A floor scrubber's gear motor drives a disc brush that the cleaner changes by hand. This part joins the two. Datum: the brush's back, on the shaft's axis, with the motor above.
- Shaft: 12 mm, with a 4 x 4 mm key, 18 long, standing 1.5 mm out. Its 20 mm shoulder is 24 mm up. An M6 screw with a 17 mm washer comes from below.
- Brush: a 28 mm centre hole, and keyholes for three shoulder studs with M5 threads, on a 52 mm circle.
- The brush's water gutter begins at 40 mm radius and must stay open to nozzles above.
- A deck plate lies 16 mm up, with a 44 mm hole round the shaft.
- Torque: 4 N m steady, 10 N m peak. Thrust: 140 N.
- Constantly wet with detergent.
- 1,200 a year.

Everything here is round about one axis, so the hub is turned from 6061 bar. A steel hub would need plating, weigh nearly three times as much and take longer to turn, and a moulded one would creep at the key. The aluminium needs a finish too: bare and always wet with detergent, it would pit, first where it touches the steel studs, key and washer. So it is anodised all over, 15 µm thick and sealed, once the keyway is broached and the stud holes are tapped. The film takes about 0.015 mm off the bore and the keyway's width, so both are cut that much wider and end at the sizes drawn.

The flange is 70 mm across and 6 mm thick. That leaves 6.5 mm outside the stud threads and ends 5 mm short of the brush's gutter. Below it, a 27.7 mm pilot, 6 mm long and chamfered by 1.5, centres the brush before it is twisted onto the studs.

The boss is 28 mm in diameter, passes through the deck plate's hole with more than 6 mm all round, and meets the shaft's shoulder at 24 mm. The shaft screw's washer clamps it there from the pilot's end.

The keyway is broached right through. At 10 N m the key presses with 1,667 N on 1.5 x 18 mm, or 62 MPa, well below the alloy's yield of about 275. About 6 mm of wall remain behind the keyway.

CAD program (CadQuery, mm):

```python
"""Brush hub. It is anodised all over, and drawn at its sizes after that."""

import cadquery as cq

SHAFT_D = 12
BRUSH_HUB, BRUSH_SCREW_R, KEY = (70, 6, 28, 24), 26, (4, 1.8)  # KEY: width and depth of the hub's keyway, DIN 6885
BRUSH_PILOT = (28, 6)


def hub_pilot():
    """The spigot that centres the brush, from its tip."""
    r, low = BRUSH_PILOT[0] / 2 - 0.15, -BRUSH_PILOT[1]
    return [(r - 1.5, low), (r, low + 1.5), (r, 0)]


flange, thick, boss, high = BRUSH_HUB
r, low = SHAFT_D / 2, -BRUSH_PILOT[1]

hub = (
    cq.Workplane("XZ")
    .polyline([
        (r, low), *hub_pilot(),
        (flange / 2, 0), (flange / 2, thick),
        (boss / 2, thick), (boss / 2, high - 0.5), (boss / 2 - 0.5, high),
        (r + 0.5, high), (r, high - 0.5),
    ])
    .close()
    .revolve(360, (0, 0), (0, 1))
)

keyway = cq.Workplane("XY", origin=(0, 0, low)).box(r + KEY[1], KEY[0], high - low, centered=(False, True, False))
screws = cq.Workplane("XY").polarArray(BRUSH_SCREW_R, 60, 360, 3).circle(5 / 2).extrude(thick)

result = hub.cut(keyway).cut(screws)
```
